- Lengthens a robot's forearm by 400 mm, between its rotating tube and its wrist.
- Datum: the rear joint face, x = 0, on the forearm's axis; angles seen from one end.
- Rear neighbour: a spigot of Ø170, 6 long; twelve M12 threads on Ø226, the first at 15°; an 8 mm diamond dowel at 0° on the same circle, standing 8 proud.
- Front neighbour, face at x 400: a recess of Ø170.1, 7 deep; the same twelve threads; an 8 mm dowel hole at 0°.
- The tube behind it is 194 mm outside, and the forearm should keep about that line.
- Four cables, in a bundle some 26 mm across, twist inside.
- Load at the rear joint: 5,000 N m bending and 2,560 N m torsion, reversing. Sag and wind-up matter more than strength.
- Hosed down; the joints get sealant.
- Yearly need: 1,000.

Stiffness at a given outside diameter decides the material. In ductile iron, a tube of Ø200 with a 9 mm wall is enough. Aluminium of the same stiffness and diameter needs about 30 mm of wall, and ends up heavier.

Bending gives 5,000 / 247 cm³ = 20 MPa, and torsion adds 5 MPa of shear.

It is sand-cast lying, with one core, and only its ends are turned. Each end has a collar of Ø252. The rear one has a recess for the tube's spigot, and the front one a spigot for the wrist. Screws pass through the collars from behind, so they can be reached from the side. A turned groove behind each collar, down to radius 103, gives the M12 heads a flat seat, and they clear its floor by 1 mm.

With 60 kN a screw, friction holds 12 × 60 × 0.15 × 0.113 = 12 kN m, so the dowels only set the angle. The 152 bore at the ends leaves the cables free.

CAD program (FreeCAD, mm):

```python
"""Arm extender. x runs forward along the forearm's axis; the rear joint face, x = 0 in the brief, lies at x = 660 here."""

import FreeCAD as App
import Part
from FreeCAD import Vector
from math import cos, radians, sin, tan

CLEAR = {3: 3.4, 4: 4.5, 5: 5.5, 6: 6.6, 8: 9, 10: 11, 12: 13.5, 16: 17.5, 20: 22, 24: 26}
JIG_POINT = tan(radians(31))  # cone of a 118 degree drill
STOCK = 3  # on the radius of the cast spigot; the end faces and the collars' rims have 2
PLAY = 0.04  # off the diameter of a pilot
LEAD = 1  # lead-in chamfers
EDGE_BREAK = 0.5  # on cut edges that a hand meets
X_AXIS = Vector(1, 0, 0)


def ring(diameter, count, start=0):
    """Points of a bolt circle."""
    angles = [radians(start + 360 * k / count) for k in range(count)]
    return [(diameter / 2 * cos(a), diameter / 2 * sin(a)) for a in angles]


def section(points):
    """The face inside (radius, x) points; a third number rounds that corner."""
    corners = [Vector(p[1], p[0], 0) for p in points]
    runs = []
    for i, p in enumerate(points):
        here = corners[i]
        if len(p) == 2:
            runs.append([here])
            continue
        r = p[2]
        back = (corners[i - 1] - here).normalize()
        ahead = (corners[(i + 1) % len(corners)] - here).normalize()
        half = back.getAngle(ahead) / 2
        middle = (back + ahead).normalize() * (r / sin(half) - r)
        runs.append([here + back * (r / tan(half)), here + middle, here + ahead * (r / tan(half))])
    edges = []
    for run, following in zip(runs, runs[1:] + runs[:1]):
        if len(run) == 3:
            edges.append(Part.Arc(*run).toShape())
        edges.append(Part.LineSegment(run[-1], following[0]).toShape())
    return Part.Face(Part.Wire(edges))


def turned(points):
    """A profile of (radius, x) revolved about the x axis."""
    revolved = section(points).revolve(Vector(0, 0, 0), X_AXIS, 360)
    return Part.makeSolid(revolved.Shells[0])


SMALL_DOWEL = (8, 20, 8)  # diameter, length, proud


def eased(d):
    """A seat for a pilot that centres no gearing: wide enough to take it at the ends of both tolerances."""
    return d + 0.1


TUBE_FRONT = 660
EXTENDER_FRONT = 1060
COLLAR = 126
COLLAR_WIDTH = 28
SPIGOT = (170, 6)
COLLAR_CIRCLE = 226
COLLAR_SCREWS, COLLAR_DOWEL = ring(COLLAR_CIRCLE, 12, 15), ring(COLLAR_CIRCLE, 1)


def collar_cut(face, out):
    """The turned end of a collar with a spigot; out: the way that it looks."""
    d, length = SPIGOT
    r = d / 2 - PLAY / 2
    return [(r - LEAD, face + out * length), (r, face + out * (length - LEAD)), (r, face),
            (COLLAR - 1, face), (COLLAR, face - out), (COLLAR, face - out * (COLLAR_WIDTH + 6))]


def collar_cast(face, out):
    """The same end as cast, with its stock."""
    d, length = SPIGOT
    return [(COLLAR + 2, face - out * (COLLAR_WIDTH - 1)), (COLLAR + 2, face + out * 2),
            (d / 2 + STOCK, face + out * 2), (d / 2 + STOCK, face + out * (length + 2)),
            (0, face + out * (length + 2))]


def turned_off(run, end=0):
    """What a run of the lathe takes away; end: it also faces the end that looks that way."""
    x0, x1 = run[0][1], run[-1][1]
    start = [(0, x0 + 12 * end), (0, x0)] if end else []
    return turned([*start, *run, (150, x1), (150, x0 + 12 * end)])


EXTENDER_RADIUS, EXTENDER_BORE = 100, 76
EXTENDER_REAR_CUT = [(COLLAR - 1, TUBE_FRONT), (COLLAR, TUBE_FRONT + 1), (COLLAR, TUBE_FRONT + COLLAR_WIDTH + 6)]
RECESS_RADIUS = eased(SPIGOT[0]) / 2
EXTENDER_RECESS = [(RECESS_RADIUS + LEAD, TUBE_FRONT), (RECESS_RADIUS, TUBE_FRONT + LEAD),
                   (RECESS_RADIUS, TUBE_FRONT + SPIGOT[1] + 1)]
COLLAR_SEATS = (TUBE_FRONT + COLLAR_WIDTH - 3, EXTENDER_FRONT - COLLAR_WIDTH + 3)


def extender_body():
    return turned([(0, TUBE_FRONT - 2), (COLLAR + 2, TUBE_FRONT - 2), (COLLAR + 2, TUBE_FRONT + COLLAR_WIDTH - 1),
                   (EXTENDER_RADIUS, TUBE_FRONT + COLLAR_WIDTH + 3, 2),
                   (EXTENDER_RADIUS, EXTENDER_FRONT - COLLAR_WIDTH - 3, 2), *collar_cast(EXTENDER_FRONT, 1)])


def extender_core():
    a, b, r = TUBE_FRONT, EXTENDER_FRONT, EXTENDER_BORE
    return turned([(0, a - 62), (r, a - 60), (r, a + 22), (EXTENDER_RADIUS - 9, a + 48, 20),
                   (EXTENDER_RADIUS - 9, b - 48, 20), (r, b - 18), (r, b + 60), (0, b + 62)])


SEAT_GROOVE = (EXTENDER_RADIUS + 3, 6)  # turned behind each collar, for the screws' heads: radius, width
SEAT_BREAKS = [[(COLLAR + 1, x - s * (1 + EDGE_BREAK)), (COLLAR - EDGE_BREAK, x)] for x, s in zip(COLLAR_SEATS, (1, -1))]
LEDGE_BREAKS = [[(SEAT_GROOVE[0] + 1, x + s * 3.5), (SEAT_GROOVE[0] - 2, x + s * 6.5)] for x, s in zip(COLLAR_SEATS, (1, -1))]  # where the groove's floor runs out in the casting


def screw_holes(face, into):
    """Clearance holes through a collar; into: the way that they are drilled."""
    return [Part.makeCylinder(CLEAR[12] / 2, COLLAR_WIDTH + 2, Vector(face, y, z), X_AXIS * into)
            for y, z in COLLAR_SCREWS]


def dowel_holes(pin, at, face, into, pressed=False):
    d, length, proud = pin
    r = d / 2
    depth = length - proud + 1 if pressed else proud + 2
    tool = turned([(0, face), (r, face), (r, face + into * depth), (0, face + into * (depth + r * JIG_POINT))])
    return [tool.translated(Vector(0, y, z)) for y, z in at]


part = extender_body().cut(extender_core())
part = part.cut(turned_off(EXTENDER_REAR_CUT, -1))
part = part.cut(turned_off(collar_cut(EXTENDER_FRONT, 1), 1))
part = part.cut(turned([(0, TUBE_FRONT), *EXTENDER_RECESS, (0, EXTENDER_RECESS[-1][1])]))
for edge, x, s in zip(SEAT_BREAKS, COLLAR_SEATS, (1, -1)):
    part = part.cut(turned_off([*edge, (SEAT_GROOVE[0], x), (SEAT_GROOVE[0], x + s * SEAT_GROOVE[1])]))
for edge in LEDGE_BREAKS:
    part = part.cut(turned_off(edge))

holes = [
    *screw_holes(TUBE_FRONT, 1), *dowel_holes(SMALL_DOWEL, COLLAR_DOWEL, TUBE_FRONT, 1),
    *screw_holes(EXTENDER_FRONT, -1), *dowel_holes(SMALL_DOWEL, COLLAR_DOWEL, EXTENDER_FRONT, -1, True),
]
for hole in holes:
    part = part.cut(hole)

result = part.removeSplitter()
Part.show(result)
```
